- Job: hold up the moving cable of a benchtop liquid-handling robot, so that it hangs in a free loop above the machine's fixed aluminium beam.
- Datum: the beam's top face. The rod stands upright in a blind hole there, 8 mm in diameter and 12 mm deep at full bore.
- At the top it carries a plastic cable clip with a blind bore of 8.2 mm, 30 mm deep. The clip must hold the cable between about 135 and 170 mm above the datum.
- The cable pulls sideways with up to 5 N at 153 mm, in changing directions.
- Solvent vapour (acetonitrile, trifluoroacetic acid) is present, and the rod is in plain view.
- The beam's hole can't be reached from below.
- 60 a year.

The hole and the clip both suit 8 mm bar, so I start from bright stainless bar at that size and turn only its ends. Stainless 303 cuts freely and needs no coating against the vapour.

The hole is blind, so the rod is bonded in. Its lowest 12 mm are skimmed to 7.9 mm, which leaves 0.05 mm all round for adhesive. The rod goes down to the end of the full bore; a few tenths of a millimetre in height do not matter to the cable.

The rod stands 165 mm above the beam, so it fills the clip's 30 mm bore when the clip's lower edge is at 135 mm.

Stress is low: 5 N x 153 mm = 765 N mm on the 7.9 mm section gives 16 N/mm². At that height the rod bends by about 0.15 mm. Both ends have a 0.7 mm chamfer, so that they enter hole and clip easily.

The part in FreeCAD (millimetres):

```python
"""Cable rod."""

import FreeCAD as App
import Part
from FreeCAD import Vector

ROD_D = 8
ROD_HIGH = 165
ROD_BEVEL = 0.7
ROD_IN = 12
ROD_SPIGOT = 7.9

rod = Part.makeCylinder(ROD_D / 2, ROD_HIGH)
spigot = Part.makeCylinder(ROD_SPIGOT / 2, ROD_IN, Vector(0, 0, -ROD_IN))  # bonded into the beam
rod = rod.fuse(spigot).removeSplitter()

ends = [
    e for e in rod.Edges
    if abs(e.CenterOfMass.z + ROD_IN) < 1e-3 or abs(e.CenterOfMass.z - ROD_HIGH) < 1e-3
]
rod = rod.makeChamfer(ROD_BEVEL, ends)

result = rod
Part.show(result)
```
